A toggle latch closes a vacuum chamber's door by pulling a wire loop against a catch on the chamber's side wall. Design the catch.

- The wall is 4.76 mm mild steel plate, and nothing may pierce it.
- The loop is 4 mm rod with legs 26 mm apart between centres. The straight part of its closed end is 16 mm long.
- Latched, that end lies 10 mm off the wall and 27 mm behind the wall's front edge. It pulls forwards with 400 N, leaning about 3 degrees away from the wall.
- With the lever raised, the loop must drop on from outside and find its place as the lever closes. Raising the lever must free it again.
- The rod rubs here at every closing, so a coating wouldn't last.
- Two per chamber must line up with their latches; 200 a year.

The pull leans outwards, so a plain post would let the loop ride up and off. Each side of the catch therefore has a hook: a 4.5 mm slot, centred 10 mm off the wall, closed at the front and roofed by a nose. Behind the nose the cheek falls to a ledge. The loop drops onto it and slides forwards into the slot.

One strip of 1.9 mm 304 stainless, bent to a channel 16 mm wide, 15 mm high and 32 mm long, gives both cheeks. That width matches the straight end of the loop and clears its legs by 3 mm on each side. Stainless can stay bare where the rod rubs.

It is welded to the wall along both bends, so nothing pierces the chamber. Two 4.5 mm holes, 20 mm apart, take the pins of the welding jig and put each hook in line with its latch. Hooks and outline are laser-cut before bending.

The part in build123d (millimetres):

```python
"""Keeper. A channel with a hook in each cheek, welded to the wall along both bends.

The wall's face is z = 0 and the front is towards -y; y = 0 lies 27 mm behind the wall's front edge.
"""

from build123d import *

SHEET = 1.9
BASE_HOLE = 4.5
LOOP_ROD = 4
HOOK_OUT = 10
HOOK_SLOT = 4.5
HOOK_PLAY = 0.15
KEEPER_LENGTH, KEEPER_WIDTH, KEEPER_HEIGHT, KEEPER_END, KEEPER_NOSE, KEEPER_HOLES = 32, 16, 15, 6.5, 3, 20


def channel(width, height, thick=SHEET):
    """Section of a sheet bent to a U, its back on the x axis."""
    with BuildSketch() as section:
        with Locations((0, height)):
            RectangleRounded(width, 2 * height, 2 * thick)
            RectangleRounded(width - 2 * thick, 2 * (height - thick), thick, mode=Mode.SUBTRACT)
        split(bisect_by=Plane.XZ.offset(-height))
    return section.sketch


def keeper_cheek():
    end, ledge = KEEPER_LENGTH / 2, HOOK_OUT - HOOK_SLOT / 2
    with BuildSketch() as cheek:
        Polygon((-end, 0), (end, 0), (end, KEEPER_END), (KEEPER_NOSE, ledge), (KEEPER_NOSE, KEEPER_HEIGHT),
                (-end / 2, KEEPER_HEIGHT), (-end, KEEPER_END), align=None)
        fillet(cheek.vertices().group_by(Axis.Y)[-1], 2)
        with Locations((-LOOP_ROD / 2 - HOOK_PLAY, HOOK_OUT)):
            SlotOverall(end, HOOK_SLOT, align=(Align.MIN, Align.CENTER), mode=Mode.SUBTRACT)
    return cheek.sketch


with BuildPart() as keeper:
    with BuildSketch(Plane.XZ):
        add(channel(KEEPER_WIDTH, KEEPER_HEIGHT))
    extrude(amount=KEEPER_LENGTH / 2, both=True)
    extrude(Plane.YZ * keeper_cheek(), KEEPER_WIDTH, both=True, mode=Mode.INTERSECT)
    with GridLocations(0, KEEPER_HOLES, 1, 2):
        Hole(BASE_HOLE / 2)

result = keeper.part
```
